A turntable on a rack-carrying robot is driven by a small gear on a gearbox shaft. Design that gear. Heights are from the shaft's shoulder, in mm.
- It meshes with a ring gear of 110 teeth, module 3, 20°, at 198 centres. The ring's teeth lie from 10 to 35 high.
- Overall ratio between the two: 5:1.
- Shaft: ⌀16, 30 long, with a 5 × 5 × 25 key and an M5 thread in its end. A 22 mm washer, 2 thick, holds the gear on.
- Torque on the gear: 40 N m rated, 64 N m peak, in both directions, with frequent reversals.
- Up to 3 high the shaft stands in a ⌀50 hole in a plate. Round the hole, on a ⌀70 circle, four M5 button heads stand up to 5.8 high. The turntable's ribs pass 39 above the shoulder, and the head of an M6 screw under the turntable passes over the gear at 38.
- Grease lubrication, indoors; 500 a year.

Ratio and centres fix 22 teeth of module 3, a pitch diameter of 66 mm. The peak tooth force is 64 / 0.033 = 1.9 kN. Over the ring's 25 mm face that bends a tooth to about 1,940 / (25 × 3 × 0.33) = 78 MPa, which is modest. Wear and the key decide the material. The key's flank sees 64 N m / 8 mm = 8 kN on 20 × 2 mm, or 200 MPa, too much for aluminium under reversals. So it's 16MnCr5, case-hardened.

A ⌀32 hub, 8 mm high, lifts the teeth clear of the plate and its screw heads. The toothed part is 27 mm wide and covers the ring's whole face. A recess 4.5 mm deep keeps the washer and the screw's head below the ribs and the turntable's M6 head. Its floor stands 0.5 mm above the shaft's end, so the screw clamps the gear against the shoulder.

Each tooth is 0.15 mm thin for backlash. The blank is turned, broached, hobbed and hardened, then the bore is ground and the gear is blackened.

CAD program (FreeCAD, mm):

```python
"""Pinion."""

import math
import FreeCAD as App
import Part
from FreeCAD import Vector

ANGLE_SHAFT_D = 16
KEY_W = 5
MODULE = 3
PINION_TEETH = 22
BACKLASH = 0.15
PINION_HUB, PINION_W, PINION_RECESS = (32, 8), 27, (26, 4.5)


def polar(r, angle, z=0):
    return Vector(r * math.cos(math.radians(angle)), r * math.sin(math.radians(angle)), z)


def lead_in(d, size=0.5):
    """Cone that chamfers the lower end of a bore at z = 0."""
    return Part.makeCone(d / 2 + size, d / 2 - size, 2 * size)


def spur_gear(teeth, z):
    """Involute outline, 20 degrees, with a tooth toward +x."""
    pitch = MODULE * teeth / 2
    base, root, tip = pitch * math.cos(math.radians(20)), pitch - 1.25 * MODULE, pitch + MODULE

    def involute(r):
        a = math.acos(min(base / r, 1))
        return math.tan(a) - a

    def half(r):
        return math.degrees((math.pi * MODULE / 2 - BACKLASH) / (2 * pitch) + involute(pitch) - involute(r))

    start = max(base, root)
    middle = (start + tip) / 2 - 0.2 * MODULE
    step = 360 / teeth
    edges = []
    for k in range(teeth):
        def point(r, angle):
            return polar(r, k * step + angle, z)

        if start > root:
            edges.append(Part.LineSegment(point(root, -half(start)), point(start, -half(start))).toShape())
        edges.append(Part.Arc(point(start, -half(start)), point(middle, -half(middle)), point(tip, -half(tip))).toShape())
        edges.append(Part.Arc(point(tip, -half(tip)), point(tip, 0), point(tip, half(tip))).toShape())
        edges.append(Part.Arc(point(tip, half(tip)), point(middle, half(middle)), point(start, half(start))).toShape())
        if start > root:
            edges.append(Part.LineSegment(point(start, half(start)), point(root, half(start))).toShape())
        edges.append(Part.Arc(point(root, half(start)), point(root, step / 2), point(root, step - half(start))).toShape())
    return Part.Face(Part.Wire(edges))


def keyway(d, z0, z1):
    """DIN 6885 keyway in a hub's bore, toward +x."""
    return Part.makeBox(d / 2 + 2.3, KEY_W, z1 - z0, Vector(0, -KEY_W / 2, z0))


PINION_H = PINION_HUB[1] + PINION_W

part = Part.makeCylinder(PINION_HUB[0] / 2, PINION_HUB[1])
part = part.fuse(spur_gear(PINION_TEETH, PINION_HUB[1]).extrude(Vector(0, 0, PINION_W))).removeSplitter()
part = part.cut(Part.makeCylinder(PINION_RECESS[0] / 2, PINION_RECESS[1], Vector(0, 0, PINION_H - PINION_RECESS[1])))
part = part.cut(Part.makeCylinder(ANGLE_SHAFT_D / 2, PINION_H))
part = part.cut(lead_in(ANGLE_SHAFT_D))
part = part.cut(keyway(ANGLE_SHAFT_D, 0, PINION_H))

result = part.removeSplitter()
Part.show(result)
```
